Four of these hold up a low painted stool, so 2,400 are needed a year for indoor use, and the part below the frame should be ornamental. With the datum on the leg's axis at the floor, the top rests on it at 175 mm, and two rails, 68 mm high with their lower edges at 107 mm, leave toward +x and +y; their shoulders stop 25 mm from the axis, and their outer faces, 25 mm from the axis on the far sides, must run on flush across the leg. Each rail ends in a tenon 7.8 mm thick, 43.8 mm high and 24 mm long with rounded edges, centred 141 mm up and 15 mm from the axis toward the rail's outer face. One leg may briefly carry all of a 900 N sitter, or take 450 N sideways 12 mm above the floor when it catches.

The rails' shoulders and outer faces fix a 50 mm square head from 107 to 175 mm. I make the leg in acacia with the grain upright: planed square, sawn, turned below the head, then mortised.

Each mortise is 8 x 44 mm with router-cut round ends, giving the tenon 0.2 mm of play. It is 25 mm deep, which leaves 1 mm for glue, and a 1 mm chamfer leads the tenon in. The two mortises stay 11 mm apart in both directions, and 6 mm of wood remains outside each.

The turned swells reach 49 mm, just inside the square stock. The slimmest hollow, 32.6 mm, sees 1.1 MPa under the full sitter. The sideways push bends the 34.9 mm throat under the head hardest: 450 x 81 / (π x 34.9³ / 32) = 8.7 MPa, against about 90 for the timber. The foot is rounded down to a 32 mm sole.

CAD program (CadQuery, mm):

```python
"""Leg. Stands on z = 0; the rails leave its head toward +x and +y."""

import cadquery as cq

HEIGHT = 200
TOP_T = 25
APRON_H = 68
HEAD = 50  # square leg head, flush with the rails
RAIL_T = 20
SOLE = (16, 0)
FOOT, QUIRK = (24, 12), (23.5, 15)
BELL, WAIST = (24.5, 17), (17.5, 28)
BULB, NECK = (21.5, 43), (15.5, 55)
BALL = (23.5, 76)
THROAT, COLLAR = (16, 94), (22, 101)  # close under the head
QUIRK_R, WAIST_R, NECK_R = 0.5, 8, 2
MORTISE_W, MORTISE_H, MORTISE_DEPTH = 8, 44, 25
LEAD_IN = 1  # chamfer round the mortise's mouth
LEG_H = HEIGHT - TOP_T
APRON_Z = LEG_H - APRON_H
MORTISE_OFF, MORTISE_Z = (HEAD - RAIL_T) / 2, LEG_H - APRON_H / 2


def swell_radius(swell, hollow):
    """Radius of the arc that is upright at the swell and ends in the hollow."""
    depth, rise = swell[0] - hollow[0], swell[1] - hollow[1]
    return (depth**2 + rise**2) / (2 * depth)


def leg_section():
    """Half section of the turned part: rounded foot, bell, bulb, ball and collar."""
    outline = cq.Workplane("XY").lineTo(*SOLE)
    for below, swell, above in ((SOLE, FOOT, QUIRK), (QUIRK, BELL, WAIST), (WAIST, BULB, NECK), (NECK, BALL, THROAT)):
        outline = outline.radiusArc(swell, -swell_radius(swell, below))
        outline = outline.radiusArc(above, -swell_radius(swell, above))
    outline = (
        outline.radiusArc(COLLAR, -swell_radius(COLLAR, THROAT))
        .lineTo(COLLAR[0], APRON_Z)
        .lineTo(0, APRON_Z)
        .close()
    )
    section = cq.Sketch().face(outline.val())
    for hollow, radius in ((QUIRK, QUIRK_R), (WAIST, WAIST_R), (NECK, NECK_R), (THROAT, NECK_R)):
        section = section.vertices(cq.selectors.NearestToPointSelector((*hollow, 0))).fillet(radius).reset()
    return section


leg = cq.Workplane("XZ").placeSketch(leg_section()).revolve(360, (0, 0, 0), (0, 1, 0))
head = cq.Workplane("XY", origin=(0, 0, APRON_Z)).box(HEAD, HEAD, APRON_H, centered=(True, True, False))
leg = leg.union(head)

# mortises
x_mortise = (
    cq.Workplane("YZ", origin=(HEAD / 2, 0, 0))
    .center(-MORTISE_OFF, MORTISE_Z)
    .slot2D(MORTISE_H, MORTISE_W, 90)
    .extrude(-MORTISE_DEPTH)
)
y_mortise = (
    cq.Workplane("XZ", origin=(0, HEAD / 2, 0))
    .center(-MORTISE_OFF, MORTISE_Z)
    .slot2D(MORTISE_H, MORTISE_W, 90)
    .extrude(MORTISE_DEPTH)
)
leg = leg.cut(x_mortise).cut(y_mortise)

mouths = [edge for side in (">X", ">Y") for edge in leg.faces(side).val().innerWires()[0].Edges()]
result = leg.newObject(mouths).chamfer(LEAD_IN)
```
